- Eight leads leave a motor through a rubber bush that lies on a flat of the housing. This part squeezes the bush so that it shuts on every lead and takes a pull on them.
- Bush: 14 mm wide, 7 mm high, with 11 mm of its length free to be gripped. It wants about a seventh taken off its height.
- Fixing points, from the bush's middle line: two M3 threads in the flat, 13.5 mm to each side.
- A cover closes over it: 7.4 mm of height above the flat and 42 mm of width at the flat.
- Surroundings: inside the cover, warm, with some condensation.
- 3,000 pieces a year.

A strap over the bush, screwed down on both sides, gives a fixed squeeze that does not depend on the fitter. DC01 sheet of 1 mm bends tightly enough for this. It is laser-cut, formed over a mandrel and zinc plated against condensation.

- The inside is 13.6 x 6 mm. It takes the bush from 7 to 6 mm high, or 14%, when the feet are flat on the housing.
- Overall height is 7 mm, which leaves 0.4 mm under the cover.
- The strap is 7 mm wide, within the 11 mm of bush, so the rubber bulges at both edges and resists being pulled through.
- The feet reach 35 mm across, with 3.4 mm holes at 13.5 mm from the middle. An M3 cap head there clears the bend by about 2 mm.
- The bends are 1 mm inside, so none of them is sharp against the rubber. The strap's two long cut edges are drawn square, just where the rubber bulges past them: they must be deburred and rounded by about 0.2 mm before plating, or they can cut into the bush.

The model, in build123d:

```python
"""Lead saddle."""

from build123d import *

CLEAR = {3: 3.4, 4: 4.5, 5: 5.5, 8: 9}
FLAT_Y = 47
GROMMET_SQUEEZE = 1
GROMMET_W = 14
GROMMET_H = 7
SADDLE_W, SADDLE_H, SADDLE_L, SADDLE_T = GROMMET_W - 0.4, GROMMET_H - GROMMET_SQUEEZE, 7, 1
SADDLE_SPAN = 35
SADDLE_SCREW_X = 13.5
SADDLE_HOLES = [(-SADDLE_SCREW_X, -FLAT_Y), (SADDLE_SCREW_X, -FLAT_Y)]


def outline(points, plane=Plane.XY):
    """A sketch through (u, v) or (u, v, corner radius)."""
    with BuildSketch(plane) as sketch:
        Polygon(*[p[:2] for p in points], align=None)
        for u, v, radius in (p for p in points if len(p) == 3):
            fillet(sketch.vertices().sort_by_distance((u, v, 0))[0], radius)
    return sketch.sketch


inside, outside, tight, wide = SADDLE_W / 2, SADDLE_W / 2 + SADDLE_T, SADDLE_T, 2 * SADDLE_T
half = [(inside, SADDLE_H, tight), (inside, 0, wide), (SADDLE_SPAN / 2, 0), (SADDLE_SPAN / 2, SADDLE_T), (outside, SADDLE_T, tight), (outside, SADDLE_H + SADDLE_T, wide)]
with BuildPart() as saddle:
    extrude(outline([*half, *[(-p[0], *p[1:]) for p in half[::-1]]], Plane.XZ), SADDLE_L / 2, both=True)
    with Locations(*[(x, 0, SADDLE_T) for x, _ in SADDLE_HOLES]):
        Hole(CLEAR[3] / 2)

result = saddle.part
```
